Background: a toy quadcopter's foam body has an open middle, with the control board and a 31 mm wire aerial inside. It needs a glossy cover that gives the toy its look.

Measured from the craft's centre on the foam deck, nose towards -x:

- The deck runs from x = -95 to 113. Its edges follow circles of 76.7 radius round the rotor axes at (±83, ±83); at the middle it widens to an ellipse of 124 x 68.
- Two foam plinths, 3 high, from x = -86 to -33 and from 33 to 104, will be shaped to fit inside the cover with 0.1 for cement.
- Nothing may overhang the deck, as rotors turn beside it.
- Height above the deck: 30 at most.
- 2.4 GHz radio must pass.
- Every gram costs flying time.
- 50,000 a year.

The cover carries almost no load, so it can be as thin as it can be handled. ABS sheet, vacuum formed to a 0.25 mm wall and lacquered black, is light, lets radio through and needs only a simple raised tool. An injection-moulded shell at an ordinary 0.9 wall would weigh over three times as much.

The plan follows the deck: 66 wide at the middle and about 12 between the rotors. The rim stays 0.2 inside the deck's edge there, so it lies on foam all round. The arched section rises to 18.4. Sides lean in by 4 degrees and the ends by 20, which lets the shell leave its tool.

Inside, the walls pass closely round the plinths, so the cement works in shear over their height and not on a 0.25 mm edge. A small flat tab at each end lies on the deck.

The model, in build123d:

```python
"""Canopy."""

import math
from itertools import accumulate
from build123d import *

ROTOR_XY = 83                         # rotor axes, from both centre planes
DRAFT = 0.6
CREASE_Z, CREST_Z = 10, 19.5
CREASE_IN = 76.4
SADDLE_FRONT = -95
SADDLE_REAR = 113
FOAM_DRAFT = 2
CANOPY_ROWS = [(-90, None, 3.5, 2.6), (-78, None, 11.3, 3.2), (-67, None, 17, 3.6), (-56, None, 18.4, 4),
               (-44, None, 18.4, 3.7), (-32, None, 18.3, 2.7), (-20, 31, 18.3, 2.2), (-8, 32.8, 18.3, 2.1),
               (4, 33, 18.3, 2.1), (16, 31.8, 18.2, 2.1), (28, 27.8, 18.1, 2.3), (40, None, 18, 3),
               (52, None, 18, 3.6), (64, None, 17.6, 3.7), (75, None, 16.2, 3.6), (86, None, 13.6, 3.3),
               (97, None, 9.2, 3), (103, None, 6.4, 2.8), (109, 10, 3.5, 2.6)]
CANOPY_WALL, CANOPY_DRAFT, CANOPY_END_LEAN, CANOPY_LEDGE = 0.25, 4, 20, 0.2
CANOPY_TABS = [(SADDLE_FRONT + 1, -87, 10), (106, SADDLE_REAR - 1, 17)]     # from x, to x, width


def lean(height, angle=DRAFT):
    """How far a drafted wall moves in over its height."""
    return height * math.tan(math.radians(angle))


def canopy_section(x, half, height, fullness, tilt, skirt):
    """An arch across the canopy, with drafted sides that may run on below the rim."""
    fine = []
    for k in range(361):
        cos, sin = math.cos(math.radians(k / 2)), abs(math.sin(math.radians(k / 2)))
        reach = (abs(cos) ** fullness + sin ** fullness) ** (-1 / fullness)
        fine.append(((half - lean(height * reach * sin, CANOPY_DRAFT)) * reach * cos, height * reach * sin))
    run = [0, *accumulate(map(math.dist, fine, fine[1:]))]
    points = [min(zip(run, fine), key=lambda spot: abs(spot[0] - run[-1] * k / 14))[1] for k in range(15)]
    feet = [(side * (half + lean(skirt, CANOPY_DRAFT)), -skirt) for side in (-1, 1) if skirt]
    with BuildSketch(Plane((x, 0, 0), x_dir=(0, 1, 0), z_dir=(1, 0, -lean(1, tilt)))) as arch:
        with BuildLine():
            add(Edge.make_spline([Vector(p) for p in points], parameters=list(range(15))))
            Polyline(points[-1], *feet, points[0])
        make_face()
    return arch.sketch


def canopy_dome(wall=0, skirt=0):
    """The canopy's outer shape, or with a wall the room inside it."""
    rim, sections = CREASE_IN + lean(CREST_Z - CREASE_Z, FOAM_DRAFT) + CANOPY_LEDGE, []
    rows = [(x, half or ROTOR_XY - math.sqrt(rim ** 2 - (ROTOR_XY - abs(x)) ** 2), *rest) for x, half, *rest in CANOPY_ROWS]
    for k, (x, half, height, fullness) in enumerate(rows):
        before, after = rows[max(k - 1, 0)], rows[min(k + 1, len(rows) - 1)]
        across, up = (math.hypot(1, (after[i] - before[i]) / (after[0] - before[0])) for i in (1, 2))
        end = (k == 0) - (k == len(rows) - 1)
        sections.append(canopy_section(x + end * wall, half - wall * across, height - wall * (up if not end else 0.9), fullness, end * CANOPY_END_LEAN, skirt))
    with BuildPart() as dome:
        loft(sections)
    return dome.part


def canopy_tabs():
    with BuildSketch() as tabs:
        for start, end, width in CANOPY_TABS:
            with Locations(((start + end) / 2, 0)):
                RectangleRounded(end - start, width, 1.5)
    return tabs.sketch


with BuildPart() as canopy:
    add(canopy_dome())
    extrude(canopy_tabs(), amount=CANOPY_WALL)
    add(canopy_dome(CANOPY_WALL), mode=Mode.SUBTRACT)

result = canopy.part
```
